This piece joins a robot's upright mast to its base and also holds down two suspension springs. Take the mast's axis and the top of the supporting bridge as datum, y rearwards.

The mast is a 40 mm square steel tube standing at the centre. The bridge's top reaches x ±60 and has M6 nuts at (±40,±40). The springs, 21 mm across, push up from below at (±160,32), each round a post held by an M6 screw. A visitor's shove gives 87 N m at the mast's foot. A hard wheel bump gives 115 N at one spring.

Stay clear of the electronics deck, which starts at y −56, of the battery tray at y 64, and of the tyres, whose inner faces are at x ±177.5. Indoor use. Yearly need: 300.

Mast and springs meet the bridge at one level, so one flat plate serves both: 6 mm S235, laser-cut and welded to the tube.

The middle is 104 mm square. The shove loads two screws with 87 / 0.08 = 1,090 N together. Over the 20 mm from tube to screws that bends the plate with 1,090 x 20 / 624 = 35 MPa.

A cross-strip 40 mm wide forms the wings. The springs push them up, off the bridge, so they bend at the screws, 120 mm from the spring. Counting only the strip, less a screw's hole, a bump gives 115 x 120 / 200 = 69 MPa there, well under 235. The wings end at x ±173: the spring's coil, which reaches 170.5, bears fully, and the tyre keeps 4.5 mm.

All holes are 6.6 mm, for M6. One more in the middle vents the closed tube during welding and coating.

CAD program (build123d, mm):

```python
"""Mast foot."""

from build123d import *

SIDES = (1, -1)  # the robot's left, then its right


def grid(x, y, about=(0, 0)):
    """Four points, x and y each side of a middle."""
    return [(about[0] + i * x, about[1] + k * y) for i in SIDES for k in SIDES]


CLEAR = {3: 3.4, 4: 4.5, 5: 5.5, 6: 6.6}  # ISO 273 clearance holes
AXLE_Y = -28
MOTOR_X = 164
ARM_IN = -16
ARM_OUT = 8
ARM_SPRING = -60
ARM_MID = (ARM_IN + ARM_OUT) / 2
SPRING_X = MOTOR_X + ARM_MID
SPRING_Y = AXLE_Y - ARM_SPRING
SPRINGS = [(side * SPRING_X, SPRING_Y) for side in SIDES]
FOOT_T = 6
FOOT_SCREWS = grid(40, 40)
FOOT = (104, 104, 6)
FOOT_WINGS = (346, 40, 10)

with BuildPart() as foot:
    with BuildSketch():
        RectangleRounded(*FOOT)
        with Locations((0, SPRING_Y)):  # wings that bear on the springs
            RectangleRounded(*FOOT_WINGS)
        with Locations((0, 0), *FOOT_SCREWS, *SPRINGS):  # the middle hole vents the tube
            Circle(CLEAR[6] / 2, mode=Mode.SUBTRACT)
    extrude(amount=FOOT_T)

result = foot.part
```
